- Five a year, all in one robot arm made of two parallel 3 mm sheet rails.
- Each holds the rails' inner faces 134 mm apart. The rails have 6.4 mm holes for M6 screws.
- One also acts as the arm's rear stop: it lands on two rubber buffers, 25 mm across, centred 53 mm either side of its middle. With the motor at its peak they push 1.7 kN each.
- Another carries a rubber stop outside each rail; its screws enter the bar by 14 mm. The rest enter by 13 mm.
- At one bar the teeth of a belt pass about 10 mm from the axis.
- Cables are tied to some of them.
- Weight counts, as the arm lifts them.

The rear stop decides the section. Each buffer pushes 1.7 kN at 14 mm from the nearer rail, so the bar bends with 24 N m. A 12.7 mm hex has a section modulus of about 246 mm³ on its flats: 98 MPa, well inside 6061-T6. I use that bar for all five, so there is one part to make and keep as a spare.

Hex rather than round gives a flat to lie on the rubber and a hold for a spanner while the screws are tightened. Across its corners it is 14.7 mm, which clears the belt's teeth by about 2.5 mm.

Both ends are faced to 134 mm, chamfered, and tapped M6 for 20 mm in a hole drilled 24 mm deep. The screws' 13 to 14 mm of thread is more than twice their diameter, as soft aluminium needs.

The model, in CadQuery:

```python
"""Arm standoff."""

import math

import cadquery as cq

SHEET = 3
TAP_DEPTH, TAP_DRILL_DEPTH = 20, 24  # M6 in shaft ends; every screw in a tapped hole is set with thread locker
HEX = 12.7
ARM_Y = 70
ARM_IN = ARM_Y - SHEET


def hex_ends(length, flats=HEX):
    """The cones that take the corners off both ends of a hex bar."""
    return (
        cq.Workplane("XY")
        .circle(flats * 1.2 / 2)
        .extrude(length)
        .faces("|Z")
        .edges()
        .chamfer(flats * 0.1 + 0.3)
    )


length = 2 * ARM_IN

bar = (
    cq.Workplane("XY")
    .polygon(6, HEX / math.cos(math.pi / 6))
    .extrude(length)
    .intersect(hex_ends(length))
)

drilled = [(0, 0), (3, 0), (3, TAP_DEPTH), (2.5, TAP_DEPTH), (2.5, TAP_DRILL_DEPTH), (0, TAP_DRILL_DEPTH + 1.5)]
for end, way in ((0, 1), (length, -1)):
    tapped = (
        cq.Workplane("XZ")
        .polyline([(r, end + way * z) for r, z in drilled])
        .close()
        .revolve(360, (0, 0, 0), (0, 1, 0))
    )
    bar = bar.cut(tapped)

result = bar
```
